- On a robot's hip, this part is the journal on which the hub swings. It also passes an axle nut's clamp to a roller bearing.
- Datum: the bearing's outer face. The link's strip is 8.5 mm further out.
- It slides on a fixed 4 mm axle. The bearing's inner ring is 10 mm in the bore and 12.9 mm outside; the outer ring turns.
- A bronze bush with a 6.5 mm bore runs on it, in a cheek whose inner face is 2 mm from the datum.
- Two motor wires, 0.9 mm each, come out along the axle under the bearing. They must leave sideways, between bearing and cheek.
- Clamp load 1 kN; hub load up to 100 N; swing 70°.
- Make 40 a year.

The clamp and the swinging hub need different diameters, so this is a flanged sleeve. The 12 mm flange bears on the inner ring and stays inside its 12.9 mm edge. At 1.8 mm thick it leaves 0.2 mm to the cheek.

The journal is 6.44 mm, for 0.06 mm of play in the bush. Inside is a 4 mm bore, which leaves a 1.2 mm wall. At the strip end, after the edge break, 17 mm² carries 1 kN at 59 MPa. Stainless 303 takes that, turns well and gives the bronze a hard, rust-free surface.

Journal and bore are turned in one chucking so that they run true. A 2.5 mm notch, milled from the bore out through the flange, lets the two wires out side by side.

The part in CadQuery (millimetres):

```python
"""Axle sleeve. The hip's journal on the motor side. The axle nut clamps strip, sleeve and the bearing's inner ring against the
axle's shoulder, so that bearing locates the roller. The motor's lead leaves through the notch in the flange.
Z is 0 at the roller's middle, and outward is -Z: the bearing's outer face is at -27, the link's strip at -35.5."""

import cadquery as cq

OUTER_Z = 35.5
LEAD_IN = 0.3
RUN = 0.06
ROLLER_HALF = 27
LEAD_WAY = 2.5
AXLE_D = 4
JOURNAL_D, AXLE_BREAK = 6.5, 0.15
SLEEVE_FLANGE_D, SLEEVE_FLANGE = 12, 1.8                        # between the bearing and the cheek


def turned(outline):
    """A round piece about Z from its half section, given as (diameter, z) corners."""
    return (
        cq.Workplane("XZ")
        .polyline([(d / 2, z) for d, z in outline])
        .close()
        .revolve(360, (0, 0, 0), (0, 1, 0))
    )


journal, face, back, mouth = JOURNAL_D - RUN, -ROLLER_HALF, -ROLLER_HALF - SLEEVE_FLANGE, AXLE_D + 2 * LEAD_IN
journal_sleeve = turned([(AXLE_D, -OUTER_Z), (journal - 2 * AXLE_BREAK, -OUTER_Z), (journal, AXLE_BREAK - OUTER_Z), (journal, back),
                         (SLEEVE_FLANGE_D, back), (SLEEVE_FLANGE_D, face), (mouth, face), (AXLE_D, face - LEAD_IN)])
notch = cq.Workplane("XY", origin=(0, 0, back)).box(SLEEVE_FLANGE_D, LEAD_WAY, SLEEVE_FLANGE, centered=(False, True, False))

result = journal_sleeve.cut(notch)
```
